This part of a 24 g toy quadcopter carries the battery, closes under the motors and lands on the floor. Datum: floor under the craft's middle, nose to −y, mm.
- Cover above: seam at z = 16.2. On each motor pod a tab faces outward, to radius 5.95 from the motor axis, z = 16.2 to 16.8. Screws 1.4 x 6, 20.5 out on the diagonals, tips at z = 21.2, clamp a circuit board that lies on the seam.
- Motors: Ø6, at x, y = ±23, feet at z = 8.2. Two 0.4 leads rise 4.4 inward of each axis.
- Battery: 17 x 27 x 7, y = −11 to 16, underside at z = 2.45 on 1.5 of cushion.
- Memory card: 11 x 0.7, centred at y = 3.3, z = 11.65, pushed in from −x.
- Nose: 12.4 wide, down to z = 9.
- Charging socket: 4.25 wide, 3.5 deep below the seam, x = 0, mouth at y = 18.35.
- Lamps under the circuit board: one on each diagonal, 23.6 out, and one for charging at x = −4.1, y = 16.3.
- Falls of 1.5 m. 100,000 a year.

Light weight and repeated falls point to thin, tough ABS, injection moulded with 0.95 walls and parted at the seam. Nose notch, charging seat and lead slots all run out at the seam, so they draw straight. The card slot is centred 4.55 below it and gets the mould's one slide.

The belly reaches the floor and takes normal landings. Under each motor three legs end at z = 6.5 and carry a cradle at z = 8.0, 0.2 below the motor's foot. The side toward the middle stays open for the leads, which a slot narrowing from 3.5 to 3.0 gathers as the frame goes on.

A loop at each pod's tip snaps over the cover's tab with 0.2 overlap. No rim stands behind it, so its posts can bend. The screw heads seat at z = 15.2, in counterbores. The charging seat closes to 0.05 a side, so the wall takes the plug's leverage. Four small windows show the battery.

The part in FreeCAD (millimetres):

```python
"""Lower frame."""

from math import cos, radians, sin, sqrt, tan
import FreeCAD as App
import Part
from FreeCAD import Vector

SPACING = 46  # between neighbouring rotor axes
ARM = SPACING / sqrt(2)  # from the middle to a rotor axis
ARMS = (-45, -135, 135, 45)
SEAM = 16.2  # shell on frame
WALL = 0.95
DRAFT = 1.5
PLAY = 0.1  # a side, round what a moulding takes in
BAYS = [(-90, 14, 23, 22.4, 39, 36), (0, 14, 23, 21.2, 31, 40), (180, 14, 23, 21.2, 31, 40), (90, 18.6, 52, 19.2, 48, 29)]
MOTOR_D = 6
MOTOR_FOOT = 8.2
SOCKET_D, END_PLAY = MOTOR_D + 2 * PLAY, 0.2  # the cover's collar and the sleeve guide the motor; the collar's lip and the cradle shut it in
CRADLE_TOP = MOTOR_FOOT - END_PLAY
POD_R, POD_ARC, POD_CORNER = 5.6, 50, 1.2
POD_FLANK = [(1.5, 6.1), (-1.6, 6.1), (-4.5, 3)]
SHOULDER_SLOPE = 30
TAB_H = 0.6
HOOK_GAP, HOOK_ANGLE, HOOK_SLOT_ANGLE, HOOK_FOOT, HOOK_TOP = 0.15, 45, 29, 14.8, 17.9
HOOK_RAMP = (0.35, 0.7)  # hook and the cover's skirt part by 0.2 under 4 N, and spring back from 0.35
RIM_H = 1.4
SLEEVE_D, SLEEVE_FOOT = 8, 11.1
LEG_ANGLES, LEG_FOOT = (0, 90, -90), 6.5
LEG = [(2.4, 1.1), (3.2, 1.1), (4.1, 1.8), (5.2, 1.8)]  # half of its section at the top
CRADLE_H, CRADLE_BACK = 1.1, 1.3
LEAD_SLOT_W = 3.5
LEAD_SLOT_END = 5.4
LEAD_SLOT_FLARE = 3
TRAY_FLOOR, TRAY_R = 13.3, 1.8
BELLY_HALF, BELLY_FRONT, BELLY_REAR = (11.2, 12.9), (13.4, 13.8), (17.9, 18.3)  # at the floor, at the seam
BELLY_CORNER, BELLY_EDGE = 2, 0.7
CHIN_TOP, CHIN_Y, CHIN_HALF, CHIN_ROOT = 10, (14.8, 15.3), (3.3, 4.1), (4.8, 5.1)  # at the floor, at its top
WINDOW_X, WINDOW_W, WINDOW_TOP = 7, 3.2, 7.2
CORNER_WINDOW_W, CORNER_WINDOW_TOP = 2.2, 5.5  # astern, at the cell's taped end
SCALLOP_X, SCALLOP_R = 11.45, 8  # room for a fingertip under the card
SCREW_AT = 20.5
SCREW_SEAT = 15.2
CLEAR_D = 1.6
COUNTERBORE_D = 3.1
BRIDGE_W = 4.8
BRIDGE_TOP = 15.8
FRAME_BOSS_D = 4
NOSE_Z, NOSE_HALF = (9, SEAM, 21.5), (5.5, 6.2, 6.1)  # bottom, widest, top
NOSE_CORNER = (0.8, 2)
NOSE_FRONT = -18
NOSE_BACK = -11.65
BOARD_T = 0.8
STACK_H = 3
RECORDER_TOP = SEAM - STACK_H
RECORDER_Z = RECORDER_TOP - BOARD_T
LED_AT = 23.6
LED_HOLE = 1.2
CHARGE_W = 4.25
CHARGE_H = 3.5
CHARGE_PLAY, CHARGE_LEAD_IN = 0.05, 3  # its mouth sits in the frame's notch, which takes the plug's leverage off the pins
CHARGE_LAMP_AT, CHARGE_LAMP_WINDOW = (-4.1, 16.3), (1.2, 1)
CARD_T = 0.7
CARD_LIFT = 0.4
CARD_SOCKET_AT = (-4.6, 3.3)
CARD_SLOT_W, CARD_SLOT_H, CARD_SLOT_FLARE = 11.4, 1, 0.2
CARD_Z = RECORDER_Z - CARD_LIFT - CARD_T / 2
SILL_Z = CARD_Z - CARD_SLOT_H / 2
ORIGIN, UP = Vector(0, 0, 0), Vector(0, 0, 1)


def slope(angle):
    return tan(radians(angle))


def placed(x, y, z=0, angle=0):
    """A place at x, y, z, turned about its own z."""
    return App.Placement(Vector(x, y, z), App.Rotation(UP, angle))


def on_arms(radius=ARM, z=0):
    """A place on each arm, its x pointing outward."""
    return [placed(0, 0, 0, a) * placed(radius, 0, z) for a in ARMS]


def copies(places, *shapes):
    """A copy of each shape at each place."""
    return [shape.transformed(place.toMatrix()) for place in places for shape in shapes]


def closed(points):
    return Part.makePolygon(points + points[:1])


def rounded(points, radii):
    """The edges of the closed line through points, each corner rounded by its radius."""
    corners = []
    for i, (point, radius) in enumerate(zip(points, radii)):
        if not radius:
            corners.append([point])
            continue
        back = (points[i - 1] - point).normalize()
        ahead = (points[(i + 1) % len(points)] - point).normalize()
        half = back.getAngle(ahead) / 2
        reach = radius / tan(half)
        middle = (back + ahead).normalize() * (radius / sin(half) - radius)
        corners.append([point + back * reach, point + middle, point + ahead * reach])
    edges = []
    for corner, following in zip(corners, corners[1:] + corners[:1]):
        if len(corner) == 3:
            edges.append(Part.Arc(*corner).toShape())
        edges.append(Part.LineSegment(corner[-1], following[0]).toShape())
    return edges


def shrunk(points, less):
    """The corners of a counterclockwise outline in plan, its sides moved inward by less."""
    moved = []
    for before, point, after in zip(points[-1:] + points[:-1], points, points[1:] + points[:1]):
        a, b = (point - before).normalize(), (after - point).normalize()
        moved.append(point + Vector(-a.y - b.y, a.x + b.x, 0) * (less / (1 + a.dot(b))))
    return moved


def rectangle(x, y, length, width, z):
    """A level rectangle round x, y."""
    a, b = length / 2, width / 2
    return closed([Vector(x - a, y - b, z), Vector(x + a, y - b, z), Vector(x + a, y + b, z), Vector(x - a, y + b, z)])


def turned(points, half_angle=180):
    """The solid that the closed line of (radius, z) sweeps about z, to both sides of x."""
    face = Part.Face(closed([Vector(r, 0, z) for r, z in points]))
    return face.revolve(ORIGIN, UP, 2 * half_angle).rotated(ORIGIN, UP, -half_angle)


def drafted(xs, ys, z0, z1, angle=1):
    """A block between xs and ys at z0 that narrows toward z1."""
    sections = []
    for z, less in ((z0, 0), (z1, 2 * abs(z1 - z0) * slope(angle))):
        sections.append(rectangle(sum(xs) / 2, sum(ys) / 2, abs(xs[1] - xs[0]) - less, abs(ys[1] - ys[0]) - less, z))
    return Part.makeLoft(sections, True, True)


def about(middle, width):
    return middle - width / 2, middle + width / 2


def pod_plan(inset, z):
    """A pod's outline at height z; it narrows away from the seam."""
    inset += abs(z - SEAM) * slope(DRAFT)
    radius, arc = POD_R - inset, radians(POD_ARC)
    half = [(POD_R * cos(arc), POD_R * sin(arc)), *POD_FLANK]
    points = shrunk([Vector(x, y, 0) for x, y in half] + [Vector(x, -y, 0) for x, y in half[::-1]], inset)
    points[0] = Vector(radius * cos(arc), radius * sin(arc), 0)
    points[-1] = Vector(radius * cos(arc), -radius * sin(arc), 0)
    corner = POD_CORNER - inset / 2
    edges = rounded(points, [0, corner, corner, 0, 0, corner, corner, 0])
    edges[-1] = Part.Arc(points[-1], Vector(radius, 0, 0), points[0]).toShape()
    return Part.Wire(edges).translated(Vector(0, 0, z))


def belly_at(z, inset=0):
    """Half width, front and rear of the belly at height z."""
    return [a + (b - a) * z / SEAM - inset for a, b in (BELLY_HALF, BELLY_FRONT, BELLY_REAR)]


def belly(inset):
    """The box that holds the cell, with the chin under the nose."""
    sections = []
    for z in (inset, SEAM):
        half, front, rear = belly_at(z, inset)
        corners = [Vector(half, -front, z), Vector(half, rear, z), Vector(-half, rear, z), Vector(-half, -front, z)]
        sections.append(Part.Wire(rounded(corners, [BELLY_CORNER - inset] * 4)))
    box = Part.makeLoft(sections, True, True)
    box = box.makeFillet(BELLY_EDGE - inset / 2, [e for e in box.Edges if e.CenterOfMass.z < inset + 0.01])
    sections = []
    for z in (inset, CHIN_TOP):
        y, half, root = (a + (b - a) * z / CHIN_TOP for a, b in (CHIN_Y, CHIN_HALF, CHIN_ROOT))
        y, half, root = y - inset, half - inset * slope(22.5), root - inset
        corners = [(half, -y), (root, root - half - y), (root, -10)]
        sections.append(closed([Vector(a, b, z) for a, b in corners] + [Vector(-a, b, z) for a, b in corners[::-1]]))
    chin = Part.makeLoft(sections, True, True)
    # The finger scallop; the top of its wall is the sill that leads the card to its socket
    scallop = Part.makeCone(SCALLOP_R + inset + SILL_Z * slope(0.6), SCALLOP_R + inset, SILL_Z, Vector(-SCALLOP_X - SCALLOP_R, CARD_SOCKET_AT[1], 0))
    return box.fuse(chin).removeSplitter().cut(scallop)


def hook():
    """The loop that snaps over a tab of the top shell."""
    inner, outer = POD_R + HOOK_GAP, POD_R + HOOK_GAP + WALL
    loop = turned([(POD_R - 0.3, HOOK_FOOT), (outer - 0.3, HOOK_FOOT), (outer - 0.03, HOOK_FOOT + 0.3), (outer, SEAM), (outer - 0.04, HOOK_TOP), (inner + HOOK_RAMP[0], HOOK_TOP),
                   (inner, HOOK_TOP - HOOK_RAMP[1]), (inner, SEAM), (POD_R - 0.3, SEAM)], HOOK_ANGLE)
    return loop.cut(hook_slot())


def leg():
    top = SEAM - RIM_H
    points = [Vector(x, -y, top) for x, y in LEG] + [Vector(x, y, top) for x, y in LEG[::-1]]
    foot = closed(shrunk(points, (top - LEG_FOOT) * slope(2))).translated(Vector(0, 0, LEG_FOOT - top))
    part = Part.makeLoft([closed(points), foot], True, True)
    # The outer face's edges, but for the one at the top
    outer = [e for e in part.Edges if min(v.X for v in e.Vertexes) > LEG[-1][0] - 0.4 and e.CenterOfMass.z < top - 0.1]
    return part.makeFillet(0.5, outer)


def cradle():
    """The floor under a motor, open where its leads come out."""
    floor = Part.makeCone(MOTOR_D / 2 - 0.1, MOTOR_D / 2, CRADLE_H, Vector(0, 0, CRADLE_TOP - CRADLE_H))
    return floor.common(Part.makeBox(10, 10, 10, Vector(-CRADLE_BACK, -5, 0)))


def frame_pod(inset):
    """Rim, hook, sleeve, legs and cradle of the lower frame round one motor."""
    under = TRAY_FLOOR + inset / cos(radians(SHOULDER_SLOPE)) + 0.2
    pod = Part.makeLoft([pod_plan(inset, TRAY_FLOOR - 1), pod_plan(inset, SEAM)], True, True)
    if inset:  # no rim stands behind the hook, so that its posts bend with the pod's floor
        pod = pod.fuse(turned([(SLEEVE_D / 2, under), (POD_R + HOOK_GAP, under), (POD_R + HOOK_GAP, SEAM), (SLEEVE_D / 2, SEAM)], HOOK_ANGLE)).removeSplitter()
    pod = pod.common(turned([(0, under), (SLEEVE_D / 2 - 0.2, under), (8, under + (8.2 - SLEEVE_D / 2) * slope(SHOULDER_SLOPE)), (8, SEAM + 2), (0, SEAM + 2)]))
    if not inset:
        sleeve = Part.makeCone(SLEEVE_D / 2, SLEEVE_D / 2 + 0.15, SEAM - RIM_H - SLEEVE_FOOT, Vector(0, 0, SLEEVE_FOOT))
        one_leg = leg()
        pod = pod.fuse([sleeve, hook(), cradle(), *[one_leg.rotated(ORIGIN, UP, a) for a in LEG_ANGLES]]).removeSplitter()
    return pod


def tray(inset):
    """The shallow X under the flight board."""
    floor = TRAY_FLOOR + inset
    part = Part.makeCylinder(ARM - 2.8, SEAM - floor, Vector(0, 0, floor))
    for way, waist, radius, *_ in BAYS:
        edge = radius + inset
        foot = (edge + (SEAM - floor) * slope(DRAFT), floor)
        points = [(0, floor - 1), (edge + 2.4, floor - 1), (edge + 2.4, floor), foot, (edge, SEAM), (0, SEAM)]
        outline = Part.Wire(rounded([Vector(x, 0, z) for x, z in points], [0, 0, 0, TRAY_R - inset, 0, 0]))
        bay = Part.Face(outline).revolve(ORIGIN, UP, 360)
        part = part.cut(copies([placed(0, 0, 0, way) * placed(waist + radius, 0)], bay)[0])
    return part


def frame_skin(inset=0):
    """The lower frame as one solid; inset by WALL, the room inside it."""
    skin = tray(inset)
    if inset == WALL:
        skin = skin.cut(copies(on_arms(SCREW_AT), drafted(about(0, BRIDGE_W), about(0, 16), TRAY_FLOOR, BRIDGE_TOP)))
    skin = skin.fuse(belly(inset)).removeSplitter()
    return skin.fuse(copies(on_arms(), frame_pod(inset))).removeSplitter()


def nose_face(y, grow):
    """The nose seen from ahead, at y."""
    zs = (NOSE_Z[0] - grow, NOSE_Z[1], NOSE_Z[2] + grow)
    side = [(half + grow, z) for half, z in zip(NOSE_HALF, zs)]
    points = [Vector(x, y, z) for x, z in side] + [Vector(-x, y, z) for x, z in side[::-1]]
    top, bottom = NOSE_CORNER[1] + grow, max(NOSE_CORNER[0] + grow, 0.3)
    return Part.Face(Part.Wire(rounded(points, [bottom, 0, top, top, 0, bottom])))


def nose_notch():
    return nose_face(NOSE_BACK, PLAY).extrude(Vector(0, NOSE_FRONT - NOSE_BACK, 0))


def charge_notches():
    """A seat for the charging socket, and a window for its lamp."""
    deep, (wide, high), through = CHARGE_H + CHARGE_PLAY, CHARGE_LAMP_WINDOW, (16.5, 20)
    seat = drafted(about(0, CHARGE_W + 2 * CHARGE_PLAY + 2 * deep * slope(CHARGE_LEAD_IN)), through, SEAM, SEAM - deep, CHARGE_LEAD_IN)
    return [seat, drafted(about(CHARGE_LAMP_AT[0], wide), through, SEAM, SEAM - high, 3)]


def belly_windows():
    """Two ahead, and one in each corner astern; they run out through the floor."""
    half, front, rear = belly_at(0)
    places = [(placed(side * WINDOW_X, WALL + 0.5 - front), WINDOW_W, WINDOW_TOP) for side in (1, -1)]
    places += [(placed(side * (half - BELLY_CORNER), rear - BELLY_CORNER, 0, 180 - side * 45), CORNER_WINDOW_W, CORNER_WINDOW_TOP) for side in (1, -1)]
    windows = []
    for place, wide, top in places:
        low = wide / 2 + 0.1
        high = low - (top + 1) * slope(DRAFT)
        points = [Vector(-low, 0, -1), Vector(low, 0, -1), Vector(high, 0, top), Vector(-high, 0, top)]
        window = Part.Face(Part.Wire(rounded(points, [0, 0, wide / 3, wide / 3])))
        windows += copies([place], window.extrude(Vector(0, -3, 0)))
    return windows


def lead_slot():
    """It narrows downward from the seam, and gathers the leads as the frame goes on."""
    sections = []
    for z in (SEAM, SLEEVE_FOOT - 0.5):
        deep = SEAM - z
        sections.append(rectangle(-LEAD_SLOT_END / 2 - 1, 0, LEAD_SLOT_END - 2 - 2 * deep * slope(1), LEAD_SLOT_W - 2 * deep * slope(LEAD_SLOT_FLARE), z))
    return Part.makeLoft(sections, True, True)


def sleeve_bore():
    r = SOCKET_D / 2
    return turned([(0, CRADLE_TOP), (r, CRADLE_TOP), (r + 0.05, SEAM - 2), (r + 0.4, SEAM - 1.6), (r + 0.4, SEAM), (0, SEAM)])


def hook_slot(inner=POD_R - 0.4):
    return turned([(inner, HOOK_FOOT - 1), (POD_R + 2, HOOK_FOOT - 1), (POD_R + 2, SEAM + TAB_H + HOOK_GAP), (inner, SEAM + TAB_H + HOOK_GAP)], HOOK_SLOT_ANGLE)


def card_slot(reach=-15):
    """Close round the card, with a flared mouth."""
    wall = belly_at(CARD_Z)[0]
    sections = []
    for x, flare in ((WALL + 0.5 - wall, 0), (CARD_SLOT_FLARE - wall, 0), (-wall - 0.1, CARD_SLOT_FLARE), (reach, CARD_SLOT_FLARE)):
        a, b = CARD_SLOT_W / 2 + flare, CARD_SLOT_H / 2 + flare
        corners = [Vector(x, CARD_SOCKET_AT[1] + y, CARD_Z + z) for y, z in ((-a, -b), (a, -b), (a, b), (-a, b))]
        sections.append(Part.Wire(rounded(corners, [0.2 + flare] * 4)))
    return Part.makeLoft(sections, True, True)


def frame_room():
    """All that is hollow in the lower frame."""
    boss = Part.makeCone(FRAME_BOSS_D / 2 + 0.1, FRAME_BOSS_D / 2, SEAM - TRAY_FLOOR)
    return frame_skin(WALL).cut(copies(on_arms(SCREW_AT, TRAY_FLOOR), boss))  # screw bosses


def frame_openings_above():
    """Notches for nose and charging socket, and the motors' sleeves with their lead slots."""
    motor = sleeve_bore().fuse(lead_slot()).removeSplitter()
    return nose_notch().fuse([*charge_notches(), *copies(on_arms(), motor)])


def frame_openings_below():
    """The belly's windows, and the holes for screws and lamps."""
    screw = turned([(0, TRAY_FLOOR), (COUNTERBORE_D / 2, TRAY_FLOOR), (COUNTERBORE_D / 2 - 0.03, SCREW_SEAT), (CLEAR_D / 2, SCREW_SEAT), (CLEAR_D / 2, SEAM), (0, SEAM)])
    lamp = Part.makeCylinder(LED_HOLE / 2, WALL + 0.2)
    first, *others = belly_windows()
    return first.fuse([*others, *copies(on_arms(SCREW_AT), screw), *copies(on_arms(LED_AT + 0.2, TRAY_FLOOR), lamp)])


frame = frame_skin()
frame = frame.cut([frame_room(), frame_openings_above(), frame_openings_below(), card_slot()])

result = frame.removeSplitter()
Part.show(result)
```
